Carrier for the cell and main board in the shin of a prosthetic knee; it also closes the back of their sealed room.

Datum: the frame's seat at z = 0, z forward, y up the shin, x across.
- Frame: window 51.4 x 150.4 mm, corner radius 10.7, centred on y = 31. M2.5 threads at x = ±22.6, y = -24, 31 and 86.
- Board: 35 x 52 x 1, centred on y = 3, with holes at x = ±14.7, y = -20 and 26. Its underside is at z = 5.6.
- Cell: 34 x 51.5 x 10, centred on y = 72, front no further than z = 12.
- Guard: its flat flange lies at z = 2.3. A foam seal 1 mm thick and 2 wide, round a 37 x 140 opening, is to be squeezed to 0.7.
- Four leads leave backward through grommets for 8 mm holes: three below the board, one between board and cell.
- A damper swings to 1.3 mm behind z = 0 on the centreline.
- IP54; 4,000 a year.

One moulding can be floor, seal seat and board mount together. PA6 with 30% glass is stiff enough to hold a thin plate flat between its screws, and tough enough for tapping screws.

The plate is 50 x 149 mm with 10 mm corners, which leaves 0.7 mm all round in the window. Its floor is 1.6 mm thick, which puts the cell's front at z = 11.6. Round it stands a rim 2.3 mm high, with a 41 x 144 mm recess inside: this places the foam seal, and the 0.7 mm step limits its squeeze when the guard is screwed down.

Four posts, 4 mm high and 4.7 mm across at the top, carry the board. Their 1.8 mm holes run on through the floor, so a 6.5 mm screw finds its full length.

Six 2.8 mm holes pass the frame's screws. The lead holes lie at y = -33, x = -10.5, 0 and 10.5, and at x = 12, y = 40. The back is flat, because the damper passes so close.

The model, in CadQuery:

```python
"""Electronics tray."""

import math
import cadquery as cq

SIDES = (-1, 1)
DRAFT = 1


def drafted(d, length, draft=DRAFT):
    """A diameter, so far on toward the mould's parting."""
    return d + 2 * length * math.tan(math.radians(draft))


TRAY_SIZE = (50, 149, 10)
TRAY_MIDDLE = 31
TRAY_WALL = 1.6
TRAY_RIM = 2.3
TRAY_SCREWS = [(side * 22.6, y) for side in SIDES for y in (-24, 31, 86)]
GUARD_ROOM = (37, 140, 6.5)
GASKET_WIDTH = 2
GROMMET_HOLE = 8
TRAY_LEADS = {"tube": (-10.5, -33), "servo": (0, -33), "coil": (10.5, -33), "angle": (12, 40)}
SCREW_BOSS = 4.7
MAIN_BOARD_Y = 3
BOARD_POST = 4
MAIN_HOLES = [(x, y) for x in (-14.7, 14.7) for y in (-23, 23)]


def tray_plan(size=TRAY_SIZE, grow=0, z=0):
    plan = (
        cq.Sketch()
        .push([(0, TRAY_MIDDLE)])
        .rect(size[0] + 2 * grow, size[1] + 2 * grow)
        .reset()
        .vertices()
        .fillet(size[2] + grow)
    )
    return cq.Workplane("XY").workplane(offset=z).placeSketch(plan)


board_points = [(x, y + MAIN_BOARD_Y) for x, y in MAIN_HOLES]
posts = (
    cq.Workplane("XY")
    .workplane(offset=TRAY_WALL)
    .pushPoints(board_points)
    .circle(drafted(SCREW_BOSS, BOARD_POST) / 2)
    .extrude(BOARD_POST, taper=DRAFT)
)

tray = (
    tray_plan()
    .extrude(TRAY_RIM)
    .cut(tray_plan(GUARD_ROOM, GASKET_WIDTH, TRAY_WALL).extrude(TRAY_RIM))  # the rim places the gasket and limits its squeeze
    .union(posts)
)
tray = tray.pushPoints(board_points).circle(0.9).cutThruAll()
tray = tray.pushPoints(TRAY_SCREWS).circle(1.4).cutThruAll()
tray = tray.pushPoints(list(TRAY_LEADS.values())).circle(GROMMET_HOLE / 2).cutThruAll()

result = tray
```
